Between a palletizer's swing reducer and its turntable, one part must carry the whole column and enclose the gear pair in grease. Take the top of the reducer's flange as zero. Its 234 mm spigot rises 32 mm and has an O-ring 10 mm up. Sixteen M10 threads lie on a 276 mm circle at 22.5° pitch, but the two at the rear, under the motor, can't be used. The turntable's recess, 296 mm across, has its floor at 92 mm and needs a static seal. The pinion's teeth reach 123 mm from the axis, between 53 and 74 mm up. The joint carries 1.6 kN m of tilt and 1.7 kN m of peak swing torque. Sixty are needed a year.

The ring locates two parts on one axis and passes tilt through a circle of screws, so I turn it from thick S355 tube and then drill it.

It is 92 mm high. A 234 mm bore at the foot, 20 mm high, fits the reducer's spigot and covers its O-ring. Above that the bore opens to 252 mm, which leaves 3 mm beside the pinion's teeth. The outside is 295.78 mm, which leaves 0.22 mm of play in the turntable's recess and centres the turntable within 0.11 mm. That changes the gears' 0.2 mm of backlash by about 0.08 mm, so they still run free.

The wall is then about 22 mm thick. The fourteen 11 mm holes keep 6.5 mm of steel toward the chamber, 2.5 mm at the seal's step, and 4.4 mm outside. Long screws pass from the turntable straight into the reducer, so the ring needs no threads and is simply clamped. A step 2.4 mm deep at the top inner edge takes a 3 mm O-ring, which the turntable squeezes.

CAD program (CadQuery, mm):

```python
"""Gear housing."""

import math
import cadquery as cq

CLEAR = {3: 3.4, 4: 4.5, 5: 5.5, 6: 6.6, 8: 9, 10: 11, 12: 13.5, 16: 17.5, 20: 22}
LEAD = 0.8


def circle_of(diameter, count, first=0.0, centre=(0, 0)):
    turns = [math.radians(first + 360 * k / count) for k in range(count)]
    return [(centre[0] + diameter / 2 * math.cos(a), centre[1] + diameter / 2 * math.sin(a)) for a in turns]


SWING_Z = 146
SWING_SPIGOT_D = 234
SWING_FLANGE_TOP = 54
SWING_CASE_BOLTS = circle_of(276, 16, 11.25)
HOUSING_D, HOUSING_PLAY, HOUSING_CHAMBER, HOUSING_FLOOR = 296, 0.22, 252, 20
HOUSING_Z = SWING_Z + SWING_FLANGE_TOP
TABLE_T = 24
TABLE_TOP = 313
RECESS = 3
TABLE_BOLTS = [p for p in SWING_CASE_BOLTS if p[0] > -130]  # through turntable and housing into the reducer's case; none under the motor
HOUSING_H = TABLE_TOP - TABLE_T + RECESS - HOUSING_Z

rim, room, seat, h = (HOUSING_D - HOUSING_PLAY) / 2, HOUSING_CHAMBER / 2, SWING_SPIGOT_D / 2, HOUSING_H
housing = (
    cq.Workplane("XZ")
    .polyline([(seat + 1, 0), (rim - 1, 0), (rim, 1), (rim, h - LEAD), (rim - LEAD, h), (room + 4, h), (room + 4, h - 2.4), (room, h - 2.4),
               (room, HOUSING_FLOOR), (seat, HOUSING_FLOOR), (seat, 1)])
    .close()
    .revolve(360, (0, 0, 0), (0, 1, 0))
    .copyWorkplane(cq.Workplane("XY", origin=(0, 0, h)))
    .pushPoints(TABLE_BOLTS)
    .hole(CLEAR[10])
)

result = housing
```
